The volute of a vertical slurry pump collects 200 m3/h from a 168 mm impeller that turns clockwise seen from above, and leads it to an upright outlet pipe. Heights count from a middle plane, places from the impeller's axis. The impeller's disc and vanes fill -32 to +26. Below, a wear plate with a 230 mm spigot seats at -54 on six M8 screws at 124 mm radius; above, a bearing housing with a 180 mm spigot seats at +54 on four M10 screws at 112 mm radius. The pipe stands 100 mm to the right and 246 forward; its end is stepped, 113 then 110 mm, enters 28 mm from +60 and is sealed by an O-ring; six 7 mm holes round it, 12 mm below +60, take the dog points of M10 screws. Stones of 38 mm pass, and pressure reaches 3 bar. 60 a year.

A spiral passage that turns up into a pipe is a casting's job, and at 60 a year that means sand and iron. One core forms the whole inside. It is held in the mould through all three openings, so it cannot float or tip.

The passage is 62 mm high and 86 wide at the throat, far more than a 38 mm stone needs, with 20 mm corner radii where grit would settle. Its outer wall grows in three arcs. Walls are 10 mm, mainly for wear: 0.3 MPa over an 86 mm span bends the flat roof with only about 0.3 x 86² / (2 x 10²) = 11 MPa. The ten blind screw holes in foot and top end only 4.5 mm short of the passage, so that is where to measure wear. The outside has 1.5 degrees of draft both ways from the middle plane.

Foot, top and pipe socket are machined, with chamfers that lead the O-rings in. Six M10 screws through the socket's wall hold the pipe. Four further threaded holes in the top face clamp the casting on the mill, and are plugged afterwards.

CAD program (CadQuery, mm):

```python
"""Volute. x points to the left, y to the rear and z up, from the impeller's axis and the middle plane."""

from math import acos, cos, degrees, hypot, radians, sin, tan
import cadquery as cq

M8 = (8, 1.25)
M10 = (10, 1.5)
M10F = (10, 1)
VOLUTE_WALL = 10
SCROLL = ((164, 140), (177, 40), (187, -56))  # the spiral's outer arcs, clockwise: radius, and the angle at which it ends
PASSAGE, PASSAGE_W, PASSAGE_R, TONGUE_R = (-33, 29), 86, 20, 6  # floor and roof; the floor is level with the wear plate
THROAT_L, SOCKET_R, SOCKET_TOP = 214, 66, 60
RISER_LANDS, RISER_STEP, RISER_DEPTH = (113, 110), 18, 28
VOLUTE_FOOT, VOLUTE_SEAT, FOOT_R, WEAR_SPIGOT, HOUSING_SPIGOT = -54, 54, 133, 230, 180
FOOT_BOLT_R = 124
HOUSING_R = 122
HOUSING_BOLT_R = 112
HOUSING_BOSS_R = 16


def polar(radius, angle, centre=(0, 0)):
    return centre[0] + radius * cos(radians(angle)), centre[1] + radius * sin(radians(angle))


def ring_of(radius, count, start=0):
    return [polar(radius, start + k * 360 / count) for k in range(count)]


def turned(*corners, at=(0, 0)):
    """A solid turned about z from half a section through (radius, z) corners."""
    return cq.Workplane("XZ", origin=(*at, 0)).polyline(corners).close().revolve(360, (0, 0, 0), (0, 1, 0))


def drill(d, depth):
    """A blind hole that ends in the drill's point, down from the origin."""
    point = d / 2 / tan(radians(59))
    return turned((0, 0), (d / 2, 0), (d / 2, -depth), (0, -depth - point))


def tap(thread, depth):
    """A blind tapped hole, drilled two pitches deeper than the thread."""
    d, pitch = thread
    return drill(round(d - pitch, 1), depth + 2 * pitch).union(cq.Workplane().circle(d / 2).extrude(-depth))


FOOT_BOLTS = ring_of(FOOT_BOLT_R, 6)
SCROLL_CENTRES = [(0, 0)]
for (radius, angle), (wider, _) in zip(SCROLL, SCROLL[1:]):
    SCROLL_CENTRES.append(polar(radius - wider, angle, SCROLL_CENTRES[-1]))
THROAT_ANGLE = SCROLL[-1][1]
THROAT = polar(SCROLL[-1][0] - VOLUTE_WALL - PASSAGE_W / 2, THROAT_ANGLE, SCROLL_CENTRES[-1])
OUTLET = polar(THROAT_L, THROAT_ANGLE - 90, THROAT)
SEAT_THREAD = 15
FOOT_THREAD = 12
HOUSING_BOLTS, FIXTURE_HOLES, FIXTURE_RECESS = ring_of(HOUSING_BOLT_R, 4), ring_of(103, 4, 20), (16, 7)
DRAFT, LEAD_IN, PARTING_SEAM = 1.5, 1, 1
RISER_SCREW_ANGLES = range(38, 360, 60)
RISER_SCREW_DROP = 12


def scroll_plan(wall):
    """The spiral and its straight run to the outlet, with that much wall round the passage."""
    less, half = VOLUTE_WALL - wall, PASSAGE_W / 2 + wall
    first, near = SCROLL[0][0] - less, polar(-half, THROAT_ANGLE, OUTLET)
    reach = cq.Vector(*near).dot(cq.Vector(*polar(1, THROAT_ANGLE)))
    # the tongue's rounding touches the first arc and the near side of the run
    start = 360 + THROAT_ANGLE - degrees(acos((reach - TONGUE_R) / (first + TONGUE_R)))
    tongue, tongue_centre = polar(first, start), polar(first + TONGUE_R, start)
    tongue_middle = polar(TONGUE_R, (start - 180 + THROAT_ANGLE) / 2, tongue_centre)

    plan = cq.Workplane().moveTo(*tongue)
    for centre, (radius, end) in zip(SCROLL_CENTRES, SCROLL):
        plan = plan.threePointArc(polar(radius - less, (start + end) / 2, centre), polar(radius - less, end, centre))
        start = end
    return (
        plan.lineTo(*polar(half, THROAT_ANGLE, OUTLET))
        .threePointArc(polar(half, THROAT_ANGLE - 90, OUTLET), near)
        .lineTo(*polar(TONGUE_R, THROAT_ANGLE, tongue_centre))
        .threePointArc(tongue_middle, tongue)
        .close()
    )


def drafted(plan, low, high, radius, open_top=False):
    """A plan drawn both ways from the parting, with its rims rounded."""
    upper = cq.Workplane().add(plan).toPending().extrude(high, taper=DRAFT)
    lower = cq.Workplane().add(plan).toPending().extrude(-low, taper=DRAFT).mirror("XY")
    return upper.union(lower).faces("<Z" if open_top else "<Z or >Z").edges().fillet(radius)


def scroll(wall):
    return drafted(scroll_plan(wall), PASSAGE[0] - wall, PASSAGE[1] + wall, PASSAGE_R + wall)


def outlet_cup(radius, wall, top):
    plan = cq.Workplane().moveTo(*OUTLET).circle(radius)
    return drafted(plan, PASSAGE[0] - wall, top, PASSAGE_R + wall, True)


def volute_outside():
    """As cast."""
    under, top = PASSAGE[0] - VOLUTE_WALL, PASSAGE[1] + VOLUTE_WALL
    seat = (
        cq.Sketch()
        .circle(HOUSING_R + 1)
        .push(HOUSING_BOLTS)
        .circle(HOUSING_BOSS_R)  # bosses under the housing's screws
        .reset()
        .clean()
        .vertices()
        .filter(lambda v: hypot(v.X, v.Y) < HOUSING_R + 2)
        .fillet(5)
        .reset()
    )

    def round_seat(edge):
        middle = edge.positionAt(0.5)
        return abs(edge.Center().z - top) < 0.01 and hypot(middle.x, middle.y) < HOUSING_BOLT_R + HOUSING_BOSS_R + 1

    foot = (
        turned((0, VOLUTE_FOOT), (FOOT_R, VOLUTE_FOOT), (FOOT_R + 0.4, under - 5), (FOOT_R + 13, under + 8), (0, under + 8))
        .edges("%CIRCLE")
        .edges(">>Z[1]")
        .fillet(5)
    )
    rim, height = SOCKET_R - PARTING_SEAM, 4 * PARTING_SEAM
    seam = turned((0, -height), (rim, -height), (SOCKET_R + PARTING_SEAM, 0), (rim, height), (0, height), at=OUTLET)
    return (
        scroll(VOLUTE_WALL)
        .union(cq.Workplane(origin=(0, 0, top)).placeSketch(seat).extrude(VOLUTE_SEAT - top, taper=DRAFT))
        .edges()
        .filter(round_seat)
        .fillet(4)
        .union(foot)
        .union(outlet_cup(SOCKET_R, VOLUTE_WALL, SOCKET_TOP))
        .union(seam)  # the parting's seam stands round the outlet
    )


def volute_inside(prints=10):
    """The core, with prints that stand so far out of the three openings."""
    return (
        scroll(0)
        .union(outlet_cup(RISER_LANDS[1] / 2 - 3, 0, SOCKET_TOP + prints))
        .union(cq.Workplane().circle(WEAR_SPIGOT / 2).extrude(VOLUTE_FOOT - prints))
        .union(cq.Workplane().circle(HOUSING_SPIGOT / 2).extrude(VOLUTE_SEAT + prints))
    )


upper, lower = RISER_LANDS
riser = cq.Workplane(origin=(*OUTLET, SOCKET_TOP))
part = (
    volute_outside()
    .cut(volute_inside())
    .cut(riser.circle(upper / 2).extrude(-RISER_STEP))
    .cut(riser.circle(lower / 2).extrude(-RISER_DEPTH))
)

rims = (
    (WEAR_SPIGOT, VOLUTE_FOOT),
    (HOUSING_SPIGOT, VOLUTE_SEAT),
    (upper, SOCKET_TOP),
    (lower, SOCKET_TOP - RISER_STEP),
)
part = (
    part.edges("%CIRCLE")
    .filter(lambda e: (round(2 * e.radius(), 3), round(e.Center().z, 3)) in rims)
    .chamfer(LEAD_IN)  # leads the O-ring in
)

for a in RISER_SCREW_ANGLES:
    side = cq.Plane(origin=(*polar(SOCKET_R, a, OUTLET), SOCKET_TOP - RISER_SCREW_DROP), normal=(*polar(1, a), 0))
    part = part.cut(cq.Workplane(side).circle(M10[0] / 2).extrude(-14))

seat_hole = tap(M10, SEAT_THREAD)
for x, y in HOUSING_BOLTS:
    part = part.cut(seat_hole.translate((x, y, VOLUTE_SEAT)))

# these hold the casting on the mill, and are plugged
fixture_hole = cq.Workplane().circle(M10F[0] / 2).extrude(PASSAGE[1] - VOLUTE_SEAT).union(drill(*FIXTURE_RECESS))
for x, y in FIXTURE_HOLES:
    part = part.cut(fixture_hole.translate((x, y, VOLUTE_SEAT)))

foot_hole = tap(M8, FOOT_THREAD).mirror("XY")
for x, y in FOOT_BOLTS:
    part = part.cut(foot_hole.translate((x, y, VOLUTE_FOOT)))

result = part
```
